The snap drive of a door switch needs a body that also fixes the switch behind the door.

- Datum: shaft axis (x right, y up) and the face against the door.
- Door: four 2.9 mm tapping screws on a 36 mm square enter from the front, 10.7 to 15.7 deep. Up to 75 mm square of room.
- Spindle: journal 13.5 mm; two opposite lugs, 30° wide, radius 9.6, centred on 45° from +x in OFF, which must stop after 90° clockwise. The stop takes 4.5 N m.
- Star wheel: turns about the shaft between the sliders, up to 10.8 mm in radius, from 3.1 to 13.1 deep.
- Two detent sliders, 20.8 wide (x) and 7.8 deep, centred 9.05 deep, move 4 mm along y above and below the shaft. Their springs need a wall at y = ±24.5 and push up to 86 N a side.
- Cam: radius 13.5, front face 13.3 deep, pressing forward with about 42 N. Its two opposite ears, radius 15.5, stop in OFF at 141° from +x and 321°.
- Contact block: face 22.4 deep, falling away beyond y = ±20. Two posts at (15, 9) and (-15, -9), 5.9 mm across at their tips, reach forward to 11.6 deep and take 2.9 mm screws from the front.
- Contact carrier: two horns beside the cam, at x = ±13.9 to ±17.9 and y = -4.2 to 4.2, reach forward to 8.1 deep in OFF and move back from there. Pins of 4.5 mm run from them in to x = ±11.3.
- Assembled from the open back. 100,000 a year.

Bearing, stops, slide ways and door flange all have to keep their places to each other, so they belong in one moulding. PA6-GF30 V0 gives the stiffness for the springs and the flame rating beside the contacts.

The flange is 63.5 mm square and 2.9 mm thick. Its centre hole of 13.8 mm carries the spindle, and two 120° pockets beside it let the 30° lugs turn 90°.

Behind it stands a box of 40.5 x 53 mm with 2 mm walls, which draft thins to between 1.5 and 1.6 mm at the open back. Its end walls take the detent springs. Ribs guide each slider with 0.15 mm a side. All ways are open to the back, so the core draws straight and the drive is dropped in from there.

Pads beside the shaft take the cam's thrust, and two blocks stop its ears in OFF.

Four bosses have 2.6 mm pilots, 16.4 mm deep, so that the door screws never reach the bottom. Two sockets register on the block's posts, with the screw heads sunk below the flange.

The part in build123d (millimetres):

```python
"""Drive housing.

Z points forward along the shaft; the face against the door lies at Z = -1.6.
"""

from build123d import *

ADD, CUT = Mode.ADD, Mode.SUBTRACT
AXIS = [(0, 0)]
DRAFT, WALL, PLAY = 0.6, 2, 0.2
THROW = 90
PLATE = 64
FIXING = 36
FIXINGS = [(x * FIXING / 2, y * FIXING / 2) for x in (-1, 1) for y in (-1, 1)]
PILOT_D = 2.6
CLEAR_D = 3.3
PILOT_FLOOR = -18
FLANGE = 63.5
FLANGE_R = 5
GASKET_T = 2.5
GASKET_SQUEEZE = 0.9
FLANGE_FRONT, FLANGE_BACK = GASKET_SQUEEZE - GASKET_T, -4.5
HOUSING_W, HOUSING_H = 40.5, 53
POSTS, POST_D, POST_SEAT = [(15, 9), (-15, -9)], 6, -9.7
JOURNAL_D = 13.5
LUG_R = 9.6
LUG_ANGLE = 30
VALLEY_R = 6.7
STAR_ROOM = 11.3
DETENT_FRONT, DETENT_BACK = -6.6, -14.7
ROLLER_R = 2.5
SLIDER_W = 20.8
SPRING_XS = (-6.3, 6.3)
ROLLER_Y = VALLEY_R + ROLLER_R
DETENT_END = HOUSING_H / 2 - WALL
CAM_FRONT = DETENT_BACK - PLAY
TRACK_R = 13.5
THRUST_T = 2.6
EAR = (122, 141)
EAR_R = 15.5
STOP_ARC = 14
BLOCK_TOP = 27
COVER_FRONT, SEAM, SEAM_TOP, KNEE = -24, -26, -31, 19
COVER_FACE, COVER_BACK = [(KNEE + 1, COVER_FRONT), (BLOCK_TOP, SEAM_TOP + 3)], [(BLOCK_TOP, SEAM_TOP), (KNEE, SEAM)]


def prism(places, size, start, end, mode=ADD, plane=Plane.XY, taper=DRAFT):
    """A boss or pocket at each place, round or oblong, that narrows from start to end."""
    with BuildSketch(plane.offset(start), mode=Mode.PRIVATE) as outline:
        with Locations(*places):
            Rectangle(*size) if isinstance(size, tuple) else Circle(size / 2)
    extrude(outline.sketch, end - start, taper=taper, mode=mode)


def rows(xs, width, span, start, end, mode=ADD, taper=DRAFT):
    """Ribs or pockets at each x, above and below the shaft."""
    prism([(x, side * sum(span) / 2) for x in xs for side in (1, -1)], (width, span[1] - span[0]), start, end, mode, taper=taper)


def across(corners, left, right, mode=ADD):
    """A (Y, Z) outline, drawn out along X."""
    with BuildSketch(Plane.YZ.offset(left), mode=Mode.PRIVATE) as outline:
        Polygon(*corners, align=None)
    extrude(outline.sketch, right - left, dir=(1, 0, 0), mode=mode)


def mirrored(corners):
    return [*corners, *[(-a, b) for a, b in reversed(corners)]]


def sectors(radii, angles, start, end, mode=ADD, taper=0):
    """Two opposite sectors of a ring about the shaft."""
    with BuildSketch(Plane.XY.offset(start), mode=Mode.PRIVATE) as outline:
        with BuildLine():
            inner, outer = (CenterArc((0, 0), r, angles[0], angles[1] - angles[0]) for r in radii)
            Line(inner @ 0, outer @ 0)
            Line(inner @ 1, outer @ 1)
        make_face()
    for turn in (0, 180):
        extrude(Rot(Z=turn) * outline.sketch, end - start, dir=(0, 0, 1), taper=taper, mode=mode)


with BuildPart() as housing:
    with BuildSketch(Plane.XY.offset(FLANGE_FRONT)):
        RectangleRounded(FLANGE, FLANGE, FLANGE_R)
    extrude(amount=FLANGE_BACK - FLANGE_FRONT, taper=2)
    fillet(housing.edges().group_by(Axis.Z)[0], 0.5)
    with BuildSketch(Plane.XY.offset(FLANGE_BACK)):  # box round the cam
        RectangleRounded(HOUSING_W, HOUSING_H, 3)
    extrude(amount=SEAM_TOP + 3 - FLANGE_BACK, taper=DRAFT)
    with BuildSketch(Plane.XY.offset(FLANGE_BACK)):
        RectangleRounded(HOUSING_W - 2 * WALL, HOUSING_H - 2 * WALL, 1)
    extrude(amount=SEAM_TOP - FLANGE_BACK, taper=-DRAFT, mode=CUT)
    across(mirrored([*COVER_FACE, COVER_BACK[0]]), -PLATE / 2, PLATE / 2, CUT)
    cheek = SLIDER_W / 2 + 1.05
    rows((-cheek, cheek), 1.8, (ROLLER_Y - 1, DETENT_END + 1), FLANGE_BACK, DETENT_BACK)  # slider channels
    rows(SPRING_XS, 1.8, (STAR_ROOM - 1, DETENT_END + 1), FLANGE_BACK, DETENT_FRONT)
    rows((-9.8, 9.8), 5.6, (3, ROLLER_Y - 0.3), FLANGE_BACK, CAM_FRONT)  # thrust pads of the cam
    prism(AXIS, 2 * STAR_ROOM, FLANGE_BACK, CAM_FRONT, CUT, taper=-DRAFT)
    sectors((TRACK_R + 0.3, EAR_R + 1), (EAR[1], EAR[1] + STOP_ARC), FLANGE_BACK, CAM_FRONT - THRUST_T, taper=DRAFT)  # stop the cam in OFF
    prism(FIXINGS, PILOT_D + 2 * WALL, FLANGE_BACK, PILOT_FLOOR - 1.5)
    prism(FIXINGS, PILOT_D, FLANGE_FRONT, PILOT_FLOOR, CUT)
    prism(POSTS, POST_D + 2.8, FLANGE_BACK, DETENT_BACK)
    prism(POSTS, POST_D + 0.1, FLANGE_FRONT, POST_SEAT, CUT)
    prism(POSTS, POST_D, CAM_FRONT, DETENT_BACK + 1.5, CUT, taper=0)  # registers on the contact block's posts
    prism(POSTS, CLEAR_D, POST_SEAT, DETENT_BACK, CUT, taper=0)
    prism(AXIS, JOURNAL_D + 0.3, FLANGE_FRONT, FLANGE_BACK, CUT, taper=0)
    sweep_angle = (THROW + LUG_ANGLE) / 2
    sectors((1, LUG_R + 2 * PLAY), (-sweep_angle, sweep_angle), FLANGE_BACK, FLANGE_FRONT, CUT)  # their ends stop the spindle

result = housing.part
```
